Two 230 V poles, 8.8 mm apart, need an insulating wall between them that also holds their four terminals; 300,000 a year. Sizes run forward from the rail's face and up or down from its middle. Each copper bar, 1.2 mm thick and 4.8 wide, with ears that make it 7 wide at 13 to 17 and 25 to 30.8 high, runs outwards at 4.5 to 5.7 forward, steps forward at 20 high and goes on at 11.5 to 12.7 forward to 38.1 high. An M4 screw bears on it at 34.3 high; its 5.6 mm head ends 22.6 forward and must push back when loosened, yet be reached by a driver. It works a cage clamp, 7 mm wide and 31.3 to 37.3 high, which reaches back to 6.3 forward when open; the wire enters from the end, where an apron 3.6 wide reaches 38.8 high and back to 3.3 forward. A moving carrier, 6 mm high, straddles the wall at the middle and needs guiding; its plate, which reaches 21.1 up and down, rests 15.8 forward and overshoots 0.6 mm to the rear. The case leaves 1.2 to 24.1 forward, 39 up and down and 8 to each side; a groove 1.2 mm wide at the middle plane runs on to 39.9 up and down. Sleeves of 3.7 mm pass at (18, ±27.5) and (6.2, -26.4).

A single moulding in PA6 V0 can part the poles and hold their terminals, so the contacts can be assembled outside the case. The wall is 1.2 mm thick and is cut out round the carrier's plate, with the 0.6 mm overshoot left free.

Ribs on both faces reach 6.7 mm from the middle plane. Each bar is wedged between ribs behind it and a chamber wall in front that overlaps it by 0.12 mm at the root, to keep it put while the rest is added. The 0.5° draft leaves 0.085 mm of that at the bar's inner edge, which holds the stiff bar, though only 0.003 mm at the ribs' tips, too little to count as grip. An overlap of 0.08 mm at the root would leave only 0.045 mm at the inner edge and none beyond 4.6 mm from the middle plane, so only the bar's inner half would be gripped, and the usual spread of moulding and copper strip could use that up and leave the bar loose. On each face, two more ribs stand 3.2 mm above and below the middle and guide the carrier with 0.2 mm of play.

In front of each screw is a guard 1.3 mm thick with a 5 mm hole. The driver passes, but the 5.6 mm head can't, so a loosened screw pushes its clamp open. Holes of 3.9 mm fit over the case's sleeves and locate the barrier.

The model, in build123d:

```python
"""Barrier. The fixed wall between the poles. Its ribs hold all four terminals and guide the carrier, so the contacts go into the case as one block.

X runs forward from the case's back, which is 4.5 behind the rail's face; Y runs up from the rail's middle, and Z to the left from the wall's middle plane."""

from build123d import *

CUT = Mode.SUBTRACT
DRAFT = 0.5
PLAY = 0.2  # running clearance of moulded pieces
SNUG = 0.1  # round what only lies in the case
TOP = 40.5
NOSE = 22.5
STEP, TERRACE = 31, 29.5  # top of the coil step, face of the power screws
BEVEL_X, BEVEL_Y = 1.5, 2
WALL, RIB, INNER, ROOF, SKIN = 1.2, 1, 8, 39, 0.9
FLOOR = 4.5
BACK = FLOOR + WALL
POLE_RIVET = (22.5, 27.5)
LATCH_RIVET = (10.7, -26.4)
BARRIER_RIVETS = [POLE_RIVET, (POLE_RIVET[0], -POLE_RIVET[1]), LATCH_RIVET]
SLEEVE_D = 3.7
POLE_Y = 34.3
POLE_Z = 4.4
ACCESS_D = 5
POWER = dict(d=4, pitch=0.7, length=7.5, tip=17.2, strip=1, window=5, long=6, opening=4.2, wall=(ROOF, TOP))
BAR_T = 1.2
BAR_R = 1
BAR_X = 9
BAR_END = 4.6
RISER_Y = 20
REAR_EAR_Y = (13, 17)
TIP_H = 0.8
BARRIER_T, BARRIER_X, BARRIER_TOP, BARRIER_RIB_Z, SEAM_LAP = 1.2, BACK + PLAY, 39.8, 6.7, 3.5
CHAMBER_Y, GUARD_T, WEDGE = 11.5, 1.3, 0.12  # the draft takes 0.035 of the wedge at the bar's inner edge
ARMATURE_X = 21.5
PLATE_X = ARMATURE_X - WALL
TOWER_Y = 3
LAP = 4
BUFFER_SINK = 0.6


def rectangle(x0, x1, y0, y1):
    return [(x0, y0), (x1, y0), (x1, y1), (x0, y1)]


def flipped(points):
    """The same corners below the rail's middle."""
    return [(x, -y) for x, y in reversed(points)]


def draw(sketch, z0, z1, mode=Mode.ADD, draft=DRAFT):
    """Extrudes a sketch from z0 to z1, narrowing by the draft."""
    root = Plane(origin=(0, 0, z0), z_dir=(0, 0, z1 - z0))
    solids = [Solid.extrude(face.moved(Pos(Z=z0)), (0, 0, z1 - z0)) for face in sketch.faces()]
    if draft:
        solids = [solid.draft(solid.faces().filter_by(Axis.Z, reverse=True), root, draft) for solid in solids]
    add(solids, mode=mode)


def prism(points, z0, z1, mode=Mode.ADD, draft=DRAFT):
    with BuildSketch() as outline:
        Polygon(*points, align=None)
    draw(outline.sketch, z0, z1, mode, draft)


def block(x0, x1, y0, y1, z0, z1, mode=Mode.ADD, draft=DRAFT):
    prism(rectangle(x0, x1, y0, y1), z0, z1, mode, draft)


def pair(x0, x1, y0, y1, z0, z1, mode=Mode.ADD, draft=DRAFT):
    """A block above the rail's middle and its twin below."""
    for end in (1, -1):
        block(x0, x1, end * y0, end * y1, z0, z1, mode, draft)


def posts(places, d, z0, z1, mode=Mode.ADD, draft=DRAFT):
    with BuildSketch() as circles:
        with Locations(*places):
            Circle(d / 2)
    draw(circles.sketch, z0, z1, mode, draft)


def both_ends(points):
    return [points, flipped(points)]


def ribs(outlines, height):
    """Ribs that stand on the middle plane, above and below the rail's middle."""
    with BuildSketch() as plan:
        for outline in outlines:
            for points in both_ends(outline):
                Polygon(*points, align=None)
    draw(plan.sketch, 0, height)


def screw_holes():
    with BuildSketch() as holes:
        with GridLocations(2 * POLE_Y, 2 * POLE_Z, 2, 2):
            Circle(ACCESS_D / 2)
    return holes.sketch


def wire_room(size):
    """Depths between which a wire enters the open cage."""
    return size["tip"] - BAR_T - size["opening"], size["tip"] - BAR_T


def barrier_outline():
    """From the back wall to the terrace and into both end walls; the carrier stands in its cut-out."""
    edge, front, ledge = PLATE_X - BUFFER_SINK, TERRACE - SKIN - SNUG, NOSE - WALL + PLAY
    corner = terrace_wall()[0][0] - PLAY
    upper = [(edge, ledge), (front, ledge), (front, ROOF - RIB), (corner, ROOF - SNUG), (corner, BARRIER_TOP), (BARRIER_X, BARRIER_TOP)]
    return upper + flipped(upper)


def terrace_wall():
    """Section of the case's skin in front of the power screws."""
    back = TERRACE - BEVEL_X - WALL / 2
    return [(back, TOP), (back, ROOF), (TERRACE - SKIN, ROOF - RIB + PLAY), (TERRACE - SKIN, STEP - WALL),
            (TERRACE, STEP - WALL), (TERRACE, TOP - BEVEL_Y), (TERRACE - BEVEL_X, TOP)]


wire, bar = wire_room(POWER)
seat, front, guard = wire - POWER["strip"], POWER["tip"] + SNUG, TERRACE - SKIN - SNUG
near, far = (POLE_Y + way * (POWER["long"] / 2 + PLAY) for way in (-1, 1))
riser, guide, stop = RISER_Y + BAR_T + SNUG, TOWER_Y + PLAY, near - RIB + SNUG
heel = BAR_X + BAR_T + BAR_R + PLAY
with BuildPart() as barrier:
    prism(barrier_outline(), 0, BARRIER_T / 2, draft=0)

    # Guide of the carrier; each bar is wedged between two ribs behind it and the chamber's wall
    ribs([rectangle(BARRIER_X, BAR_X + BAR_T + TIP_H / 2, guide, guide + WALL),
          rectangle(BAR_X - WALL, BAR_X, guide, BAR_END + RIB),
          rectangle(BARRIER_X, BAR_X, REAR_EAR_Y[0] + RIB, REAR_EAR_Y[0] + RIB + WALL),
          rectangle(BAR_X + BAR_T - WEDGE, PLATE_X - LAP - BUFFER_SINK, CHAMBER_Y, CHAMBER_Y + RIB)], BARRIER_RIB_Z)

    # Walls behind and before the bar, which run on as the wire's stop and the cage's seat
    behind = [(heel, riser), (bar - BAR_R, riser), (bar, riser + BAR_R), (bar, near), (seat, near), (seat, far - RIB),
              (seat - WALL, far - RIB), (seat - WALL, stop), (bar - WALL, stop), (bar - WALL, riser + WALL), (heel, riser + WALL)]
    before = [(heel, RISER_Y - WALL), (front + WALL, RISER_Y - WALL), (front + WALL, stop), (guard - RIB, stop), (guard - RIB, near),
              (front, near), (front, RISER_Y - SNUG), (heel, RISER_Y - SNUG)]
    ribs([behind, before], BARRIER_RIB_Z)

    # Guard that takes the screw's head, cheek beside the wire entry, flange over the seam of the back wall
    ribs([[(guard - GUARD_T, stop), (guard, stop), (guard, ROOF - RIB), (guard - WALL / 2, far + RIB - SNUG),
           (front, far + RIB - SNUG), (front, far), (guard - GUARD_T, far)]], INNER - SNUG)
    pair(BARRIER_X + RIB / 2, front + RIB, far, ROOF - SNUG, 0, POLE_Z - POWER["window"] / 2 - SNUG)
    pair(BARRIER_X, BARRIER_X + RIB, guide, ROOF - SNUG, 0, SEAM_LAP)
    mirror(about=Plane.XY)

    posts(BARRIER_RIVETS, SLEEVE_D + PLAY, -BARRIER_T, BARRIER_T, CUT, 0)
    with BuildSketch(Plane.YZ.offset(guard)):
        add(screw_holes())
    extrude(amount=-GUARD_T, mode=CUT)

result = barrier.part
```
